An electric cylinder swings each of the two tracks of a stair-climbing wheelchair, and this part hangs the cylinder's rear eye under a horizontal aluminium slot profile, 40 mm wide with an 8 mm slot along its underside. The eye is 20 mm wide with a 12 mm outer radius and a 12 mm pin, which lies parallel to the profile, 24 mm below it. The cylinder pushes with up to 4,000 N, back and upward, at 23 degrees above level when shut and 72 when fully out. It also lifts the track and holds it up, and then pulls the other way, forward and down: with up to 4,000 N if the track jams. Two are needed a year.

The push always has an upward part, so it presses the clevis on to the profile; the backward part tries to tip it. A pull tips it forward and draws it off the profile, so there the screws alone hold it. I mill it in one piece from 6061, as a base with two lugs.

- **Gap 20.4:** 0.2 a side on the eye. Between the lugs the base is 9 thick, which leaves 3 above the eye.
- **Lugs 8 x 20:** at 23 degrees each takes 2,000 x cos 23 = 1,840 N backward, 14 below the base: 25,800 / 533 = 48 N/mm². The pin presses 4,000 / (2 x 8 x 12) = 21 N/mm².
- **Base 74 x 20:** two M8 screws into slot nuts, 56 apart, clear of the lugs and easy to reach. Tipping gives 3,680 x 24 / 10 = 8.8 kN at the base's edge. A pull of 4,000 N adds its downward part, 4,000 x sin 23 = 1,560 N, which makes 10.4 kN, within the two screws' clamping force of about 24 kN.

The inside corners have a 2.75 radius, for a 5.5 mm cutter and to spare the lugs' roots. The slot lets the clevis be set sideways to suit the cylinder.

CAD program (build123d, mm):

```python
"""Cylinder clevis."""

from math import acos, sin, tan
from build123d import *

RIGHT, LEFT = SIDES = (-1, 1)
CLEAR = {3: 3.4, 4: 4.5, 5: 5.5, 6: 6.6, 8: 9, 10: 11}
BAR = 40
MIDDLE_BAR = (-105, 362)
CYLINDER_TOP = (MIDDLE_BAR[0], 318)
CLEVIS_T, CLEVIS_GAP, CLEVIS_LUG, CLEVIS_BASE, CLEVIS_SCREW = 20, 20.4, 8, 10, 28


def outline(points):
    """The face through (x, y) or (x, y, corner radius)."""
    corners = []
    for k, p in enumerate(points):
        here, before, after = (Vector(q[:2]) for q in (p, points[k - 1], points[(k + 1) % len(points)]))
        if len(p) == 2:
            corners.append((here,))
            continue
        a, b = (before - here).normalized(), (after - here).normalized()
        half = acos(a.dot(b)) / 2
        corners.append((here + a * (p[2] / tan(half)), here + (a + b).normalized() * (p[2] / sin(half) - p[2]), here + b * (p[2] / tan(half))))
    edges = []
    for corner, following in zip(corners, corners[1:] + corners[:1]):
        edges += [Edge.make_three_point_arc(*corner)] if len(corner) == 3 else []
        edges += [Edge.make_line(corner[-1], following[0])] if (corner[-1] - following[0]).length > 1e-6 else []
    face = Face(Wire(edges))
    return face if face.normal_at().Z > 0 else -face


def facing(point, way):
    return Plane(point, z_dir=way).location


drop, inside = MIDDLE_BAR[1] - BAR / 2 - CYLINDER_TOP[1], CLEVIS_GAP / 2
half = [(CLEVIS_SCREW + 9, 0), (CLEVIS_SCREW + 9, -CLEVIS_BASE, 1), (inside + CLEVIS_LUG, -CLEVIS_BASE, 2.75), (inside + CLEVIS_LUG, -drop - 11, 1),
        (inside, -drop - 11, 1), (inside, -CLEVIS_BASE + 1, 2.75)]
with BuildPart() as piece:
    extrude(outline(half + [(-x, *rest) for x, *rest in half[::-1]]), CLEVIS_T / 2, both=True)
    with Locations(facing((0, -drop, 0), (1, 0, 0))):
        Hole(12 / 2)
    with Locations(*[facing((s * CLEVIS_SCREW, 0, 0), (0, 1, 0)) for s in SIDES]):
        Hole(CLEAR[8] / 2)

result = piece.part
```
